The rotor pods are the outermost points of a farm drone's frame and get knocked in transport and against crops. This part shields a pod's nose and lets the rotor's wash reach the cooling fins behind it.

Measure from the pod casting's flat nose face: depth outward, x across, y up.

- The face has M3 threads at x = ±36, y = 8.
- At the face, the pod's shells leave an opening from y = −15.9 to 17.3, open outward. Its edges rise 2° inward, to y = −15.1 and 18.1 at depth −23. It begins at depth −24.7 at the lower edge and −23.1 at the upper. The casting between the shells is up to 82 mm wide.
- Cooling fins on a solid base 70 mm wide reach depth 31, between about y = −5 and 12. Air at about 8 m/s comes down from above and must pass over them and out below.
- Handling knocks, sun, rain and pesticide.
- Four per aircraft, 8,000 a year.

Knocks call for a material that gives before it cracks, so this is unfilled PA6, injection moulded with 2 mm walls.

The body is 114 mm wide at the back and 31.5 mm high, and tapers to a rounded front at depth 38, 7 mm past the fins. Behind the nose face the roof and floor are cut away over 84 mm. What remains is a wing on each side that wraps the casting and fills the shells' opening.

Five slots, 7 mm wide at 10.5 mm pitch, start at depth 14 and run over roof, front and floor, so air falls between the fins, turns outward at their base and leaves through the front and floor. Blades in the mould form them. There the roof and floor thicken to 2.6 mm, so that their inner faces lean 3° and the steel parts shut without scraping.

The two screws sit in 6.6 mm wells on 3 mm seats, with their heads sunk out of reach of a blow.

Three details follow from the nylon and its moulding:

- The floor lies at y = −14.5 and the wings end at depth −22.5, so they clear the shells by 0.6 mm below and 0.7 mm at the upper back edge. With the floor 0.5 mm lower and the wings 0.5 mm longer, only 0.1 and 0.2 mm would be left. Moulding scatter and the nylon's growth in damp air, about 0.7% or 0.16 mm over 23 mm, would use that up, and the wings would press on the shells.
- Above a round well the plastic would be solid up to the roof, about 5 mm thick, and would sink or hold voids. So each well is stretched upward into a slot that ends at y = 13.7, which leaves 2 to 3 mm of roof as far as depth 22. Beyond that the roof slopes down to the slot and would run out to a thin edge near depth 29, so over the slot it stops at depth 25, where it is still 1.6 mm thick.
- Nylon cracks from sharp notches when knocked. So the corners of the cut-away, the inner ends of the five slots and those of the openings over the wells have a 1 mm radius, and the roots of the screw posts 0.5 mm. The model draws these roots along the roof. Where the posts run into the sloping sides it leaves them sharp, and there the toolmaker rounds the core's edges to the same 0.5 mm.

The model, in CadQuery:

```python
"""Pod bumper."""

import math
import cadquery as cq

CLEAR = {2.5: 2.9, 3: 3.4, 4: 4.5, 5: 5.5, 6: 6.6}
WELL, WELL_WALL = 6.6, 1.6  # recess for a small screw's head
WELL_TOP, WELL_OPEN = 13.7, 25  # the wells reach up to this height, and from this depth on they have no roof
CUT_R, ROOT_R = 1, 0.5  # inner corners of the openings, and roots of the screw posts
SHELL = 2  # wall
BUMPER_Z, BUMPER_BACK, BUMPER_DEPTH, BUMPER_GAP, BUMPER_SCREW = (-14.5, 17), -22.5, 38, 84, (36, 8)
LOUVRES, LOUVRE_W, LOUVRE_PITCH, LOUVRE_FROM = 5, 7, 10.5, 14
LOUVRE_WALL = 2.6  # roof and floor thicken toward the louvres, so that their inner faces lean 3 degrees
BUMPER_ROWS = [(BUMPER_BACK, 57, 0, 5), (-18, 56.8, 0.1, 5.2), (0, 54, 0.4, 6), (22, 46, 1, 7), (32, 39, 2.5, 8), (36, 32, 4.5, 8), (BUMPER_DEPTH, 24, 7, 8)]  # depth, half width, drawn in above and below, radius
POST_ROOF = [(-2, 14.73), (22, 13.4), (31, 11.9), (35, 9.6)]  # depth and height of the roof's inside along the screw posts, a hair high


def oblong(xs, ys, z, r):
    """A rectangle with round corners, at height z."""
    middle = cq.Location(((xs[0] + xs[1]) / 2, (ys[0] + ys[1]) / 2, z))
    return cq.Sketch().rect(xs[1] - xs[0], ys[1] - ys[0]).vertices().fillet(r).moved(middle)


def about(size, middle=0):
    return middle - size / 2, middle + size / 2


def inset(span, by):
    return span[0] + by, span[1] - by


def slope(angle):
    return math.tan(math.radians(angle))


def block(xs, ys, zs, r, draft):
    """A rounded block from z0 to z1, narrowing on the way by the draft."""
    by = (zs[1] - zs[0]) * slope(draft)
    near = oblong(xs, ys, zs[0], r)
    far = oblong(inset(xs, by), inset(ys, by), zs[1], r - by)
    return cq.Workplane("XY").placeSketch(near, far).loft(ruled=True)


BUMPER_SCREWS = [(way * BUMPER_SCREW[0], BUMPER_SCREW[1]) for way in (-1, 1)]


def bumper_form(wall=0):
    sections = []
    for depth, half, edge, r in BUMPER_ROWS:
        roof = wall * LOUVRE_WALL / SHELL if depth > LOUVRE_FROM else wall
        z = depth - wall * max(0, depth / BUMPER_DEPTH) ** 3
        sections.append(oblong(about(2 * (half - wall)), inset(BUMPER_Z, edge + roof), z, r - wall))
    return cq.Workplane("XY").placeSketch(*sections).loft(ruled=True)


def opening(middle, width, start, end, draft, low=-40):
    """A cut from a height upward, or through floor and roof. It widens toward its open end, and its inner corners are round."""
    near = width / 2
    far = near + abs(end - start) * slope(draft)
    return (
        cq.Workplane("XZ", origin=(0, 40, 0))
        .polyline([(middle - near, start), (middle + near, start), (middle + far, end), (middle - far, end)])
        .close()
        .extrude(40 - low)
        .edges("|Y")
        .edges("<Z" if end > start else ">Z")
        .fillet(CUT_R)
    )


def post_root(x):
    """It spreads a screw post into the roof. The post's roots on the sloping side are drawn sharp; the toolmaker rounds them to ROOT_R."""
    sections = []
    for depth, roof in POST_ROOF:
        half = WELL / 2 + WELL_WALL + depth * slope(0.6) - 0.02
        section = (
            cq.Workplane("XY", origin=(x, 0, depth))
            .moveTo(half, roof - 2)
            .lineTo(half, roof - ROOT_R)
            .tangentArcPoint((half + ROOT_R, roof), relative=False)
            .lineTo(half + 1, roof)
            .lineTo(half + 1, roof + 1)
            .lineTo(-half - 1, roof + 1)
            .lineTo(-half - 1, roof)
            .lineTo(-half - ROOT_R, roof)
            .tangentArcPoint((-half, roof - ROOT_R), relative=False)
            .lineTo(-half, roof - 2)
            .close()
        )
        sections.append(section.val())
    return cq.Workplane(obj=cq.Solid.makeLoft(sections, True))


def bumper_gap():
    return opening(0, BUMPER_GAP, 0, BUMPER_BACK - 1, 3)


def bumper_louvres():
    return [opening((k - (LOUVRES - 1) / 2) * LOUVRE_PITCH, LOUVRE_W, LOUVRE_FROM, BUMPER_DEPTH + 1, 0.6) for k in range(LOUVRES)]


cavity = bumper_form(SHELL)
for x, y in BUMPER_SCREWS:
    cavity = cavity.cut(block(about(WELL + 2 * WELL_WALL, x), (y - WELL / 2 - WELL_WALL, y + 20), (0, BUMPER_DEPTH), 4, -0.6))
    cavity = cavity.cut(post_root(x))

bumper = bumper_form().cut(cavity)
for cut in [bumper_gap(), *bumper_louvres()]:
    bumper = bumper.cut(cut)
for x, y in BUMPER_SCREWS:
    bumper = bumper.cut(block(about(WELL, x), (y - WELL / 2, WELL_TOP), (3, BUMPER_DEPTH + 1), 3, -0.6))
    bumper = bumper.cut(opening(x, WELL + 0.3, WELL_OPEN, BUMPER_DEPTH + 1, 0.6, y))
bumper = bumper.cut(cq.Workplane("XY").pushPoints(BUMPER_SCREWS).circle(CLEAR[3] / 2).extrude(3))

result = bumper
```
